This slider locks seven wafer frames in a box whenever the box is lifted. Datum: centre of its upright channel at the box's underside; y back, z up, d outward from the wall's inner face; millimetres.

- Channel: 12.3 wide, to d 9. Strips close it at z 27 and 163.
- Pockets: the channel widens to 22 from z 162.25 to 178. Others, to d 7, run back from it: one to y 48.5, up to z 10.3, and one over each slot to y 69, up to 8.5 above the frame's underside as far as y 51.5, then sloping up to 10.5 at y 58.5 and level from there back. As far as y 58.5 the slot's floor there is 1 lower; then it ramps up, to y 74.
- Frames: 1.5 thick, undersides at z 32 to 152, pitch 20. They slide past in slots 4 high, to d 7. Seated, their round rim crosses the inner face 65.8 back.
- A table at z 0 holds the slider up, and frames must pass. Lifted, it drops 5.75 and bars them.
- A frame 7 short of home must not free the others.
- Two springs, 3.5 in diameter, press down from z 178 at y ±8; they are 8 long when the box stands.
- A cross member ends at d 3, from y 43 back; it can retain the slider.
- Each frame pushes with 11 N.
- Runs dry; 200 a year.

The channel is 66 mm ahead of the rims, so each tooth needs a prong reaching back to its frame. I mill the whole comb from one 7075-T6 plate, 8.7 thick, so all seven gaps and prongs share one zero. It is anodised and slides dry.

Raised, each gap is open to 5 mm above the frame's underside. Behind it only 1.7 x 12 of spine remains, which is why I choose the stronger alloy.

The prongs are 3 high and end in a 4 high head. The tip's underside is 1 mm higher than the prong's. If a frame lies short and the tip lands on it, that step still bars the other slots, 7 mm further forward.

A foot 10 high runs 48 back, behind the cross member's end, which stops the comb leaning out of the wall. Ears at z 168 to 172 carry the springs in cups 2 deep.

The model, in FreeCAD:

```python
"""Lock comb. It lies on its outer face: x is the brief's y, y its z, and z runs inward from d 8.85.

COMB_X, COMB_Y and HOME_Y count from the box's middle.
"""

from math import sqrt
import FreeCAD as App
import Part
from FreeCAD import Vector

WIDTH = 391
HEIGHT = 182
SLOT_SPAN, RIB_SPAN, RAIL_SPAN = 383, 369, 371
SLOTS, PITCH, FIRST_LEDGE = 7, 20, 32
SIDE_T, WALL_T = [(WIDTH - span) / 2 for span in (RIB_SPAN, SLOT_SPAN)]
LEDGE_Z = [FIRST_LEDGE + i * PITCH for i in range(SLOTS)]
FRAME_R, HOME_Y, FRAME_PLAY = 200, 2, 0.25  # a frame on the rear stops: its rim, its centre, its gap to the comb
FLOOR_Z = 19
HOUSING = 2
BASE_SPAN = RAIL_SPAN + 2 * HOUSING
COMB_Y, COMB_W, CORNER_R = -141, 12, 1.75
SPRING_Y = 8
WINDOW_Z = (172, 178)
CHANNEL_WALL = 2
COMB_PLAY = 0.15
EAR_Y = 10.7
EAR_H = 4
CUP_D = 3.7
CUP_DEPTH = 2
COMB_T = SIDE_T - CHANNEL_WALL - 2 * COMB_PLAY
SPINE_T = WALL_T - CHANNEL_WALL - 2 * COMB_PLAY
COMB_X = -WIDTH / 2 + CHANNEL_WALL + COMB_PLAY
EAR_Z = WINDOW_Z[0] - EAR_H
KEEPER_Z = (27, 163)
GAP_Z = (-0.5, 5)
PRONG_H = 3
HEAD_H = 5
STEP_H = 1
STEP_L = 7
TIP_L = 3
TIP_ANGLE = 30
PRONG_BACK = WALL_T - CHANNEL_WALL
PRONG_REACH = HOME_Y - sqrt((FRAME_R + FRAME_PLAY) ** 2 - (COMB_X + COMB_T) ** 2) - COMB_Y
PRONG_STEP, PRONG_END = PRONG_REACH - STEP_L, PRONG_REACH + TIP_L
SHOE_L, SHOE_H, SHOE_FACE = 48, 10, -BASE_SPAN / 2 - COMB_PLAY - COMB_X


def mirrored(half):
    """Corners (u, v) or (u, v, radius), followed by their mirror image about u = 0."""
    return half + [(-u, *rest) for u, *rest in reversed(half)]


def outline(corners):
    """A polygon, counter-clockwise; a square corner's third number is its radius."""
    points = [Vector(corner[0], corner[1], 0) for corner in corners]
    rounds = []
    for i, corner in enumerate(corners):
        p = points[i]
        if len(corner) == 3:
            radius = corner[2]
            start = p + (points[i - 1] - p).normalize() * radius
            end = p + (points[(i + 1) % len(points)] - p).normalize() * radius
            centre = start + end - p
            rounds.append((start, centre + (p - centre).normalize() * radius, end))
        else:
            rounds.append((p,))
    edges = []
    for i, arc in enumerate(rounds):
        edges.append(Part.LineSegment(rounds[i - 1][-1], arc[0]).toShape())
        if len(arc) == 3:
            edges.append(Part.Arc(*arc).toShape())
    return Part.Face(Part.Wire(edges))


def prong(z):
    """Corners from the comb's side, for the ledge at z."""
    low = z + GAP_Z[1]
    return [(COMB_W / 2, low), (PRONG_STEP, low), (PRONG_STEP, low + STEP_H), (PRONG_END, low + STEP_H),
            (PRONG_END, low + HEAD_H, CORNER_R), (PRONG_STEP, low + HEAD_H),
            (PRONG_STEP - STEP_L, low + PRONG_H), (COMB_W / 2, low + PRONG_H, CORNER_R)]


def relief(x, y, angle):
    """A half-round cutter; its flat side runs along angle, with the round on the left."""
    half = Part.makeCylinder(CORNER_R, COMB_T, Vector(0, 0, 0), Vector(0, 0, 1), 180)
    return half.rotated(Vector(0, 0, 0), Vector(0, 0, 1), angle).translated(Vector(x, y, 0))


def comb_outline():
    side, top = COMB_W / 2, WINDOW_Z[0]
    shoe = [(-side, 0, CORNER_R), (SHOE_L, 0, CORNER_R), (SHOE_L, SHOE_H, CORNER_R), (side, SHOE_H, CORNER_R)]
    prongs = [corner for z in LEDGE_Z for corner in prong(z)]
    ears = mirrored([(side, EAR_Z, CORNER_R), (EAR_Y, EAR_Z, CORNER_R), (EAR_Y, top), (side, top), (side, HEIGHT)])
    return outline(shoe + prongs + ears)


comb = comb_outline().extrude(Vector(0, 0, COMB_T))

# Reliefs keep the prongs' steps square
reliefs = [relief(PRONG_STEP + CORNER_R, z + GAP_Z[1] + STEP_H, 0) for z in LEDGE_Z]
# Corner reliefs keep the ears flat under the springs
reliefs += [relief(s * COMB_W / 2, WINDOW_Z[0] + CORNER_R, s * 90) for s in (-1, 1)]
comb = comb.cut(reliefs)

gaps = [Part.makeBox(2 * COMB_W, GAP_Z[1] - GAP_Z[0], COMB_T, Vector(-COMB_W, z + GAP_Z[0], SPINE_T))
        for z in LEDGE_Z]
comb = comb.cut(gaps)

# Prongs and shoe lie on the slots' bottoms; the prongs' tips are bevelled
comb = comb.cut(Part.makeBox(PRONG_END, KEEPER_Z[1], PRONG_BACK, Vector(COMB_W / 2, 0, 0)))
bevel = Part.makeBox(2 * TIP_L, KEEPER_Z[1], TIP_L)
bevel = bevel.rotated(Vector(0, 0, 0), Vector(0, 1, 0), TIP_ANGLE).translated(Vector(PRONG_REACH, 0, COMB_T))
comb = comb.cut(bevel)
comb = comb.cut(Part.makeBox(SHOE_L, FLOOR_Z, COMB_T, Vector(COMB_W / 2, 0, SHOE_FACE)))

# The spring cups in the comb's ears
for s in (-1, 1):
    mouth = Vector(s * SPRING_Y, WINDOW_Z[0], COMB_T / 2)
    comb = comb.cut(Part.makeCylinder(CUP_D / 2, CUP_DEPTH, mouth, Vector(0, -1, 0)))

result = comb.removeSplitter()
Part.show(result)
```
